A hollow metal pedestal, about 42 mm square at its foot with 3 mm corners, stands on the flat top of a motor housing and must keep coolant mist and oil out of the wiring inside. The flat is 43 mm wide between two grooves. In the middle of the foot a bare land, 34 mm square with 10 mm corners, rests metal to metal on the housing and carries the earth connection; around it a gap of 1.2 mm is left for the seal. Four blind holes from the casting die, 3.8 mm across and on a 31.75 mm square, open in the foot above this gap, one at each corner. The screws are all inside the land, and 20,000 motors are built a year.

The gap is fixed by metal, so the sheet's thickness alone sets the squeeze. 1.5 mm of rubber in 1.2 mm is pressed by a fifth, enough to seal against a milled face without being crushed, and tightening the screws harder can't change it.

NBR stands oil and coolant. A steel-rule die cuts the flat frame from sheet; a moulded ring would need its own tool and a groove to lie in.

The outside is 41 mm square, which keeps the rubber under the foot and off the housing's grooves, where it would leak. The window is 34.6 mm, 0.3 mm clear of the land on each side, so no rubber gets caught under the earth contact. That leaves a sealing band 3.2 mm wide along the sides. The rubber is wider at the corners, but the foot's four holes lie over it there and leave 2.7 mm between hole and outer edge, the narrowest place in the seal. The holes are blind, so nothing gets in through them.

The part in FreeCAD (millimetres):

```python
"""Pedestal gasket."""

import math

import FreeCAD as App
import Part
from FreeCAD import Vector

GASKET_W = 41
GASKET_T = 1.5
PEDESTAL_R = 3
LAND_W, LAND_R, LAND_PLAY = 34, 10, 0.3  # the land passes the gasket and earths the pedestal on bare metal
LAND_WINDOW = (LAND_W + 2 * LAND_PLAY, LAND_W + 2 * LAND_PLAY, LAND_R + LAND_PLAY)


def rounded_rectangle(width, height, radius):
    x, y = width / 2, height / 2
    cx, cy = x - radius, y - radius
    d = radius * math.sqrt(0.5)
    edges = [
        Part.LineSegment(Vector(-cx, -y, 0), Vector(cx, -y, 0)),
        Part.Arc(Vector(cx, -y, 0), Vector(cx + d, -cy - d, 0), Vector(x, -cy, 0)),
        Part.LineSegment(Vector(x, -cy, 0), Vector(x, cy, 0)),
        Part.Arc(Vector(x, cy, 0), Vector(cx + d, cy + d, 0), Vector(cx, y, 0)),
        Part.LineSegment(Vector(cx, y, 0), Vector(-cx, y, 0)),
        Part.Arc(Vector(-cx, y, 0), Vector(-cx - d, cy + d, 0), Vector(-x, cy, 0)),
        Part.LineSegment(Vector(-x, cy, 0), Vector(-x, -cy, 0)),
        Part.Arc(Vector(-x, -cy, 0), Vector(-cx - d, -cy - d, 0), Vector(-cx, -y, 0)),
    ]
    return Part.Face(Part.Wire([e.toShape() for e in edges]))


outline = rounded_rectangle(GASKET_W, GASKET_W, PEDESTAL_R).extrude(Vector(0, 0, GASKET_T))
window = rounded_rectangle(*LAND_WINDOW).extrude(Vector(0, 0, GASKET_T))
gasket = outline.cut(window)

result = gasket
Part.show(result)
```
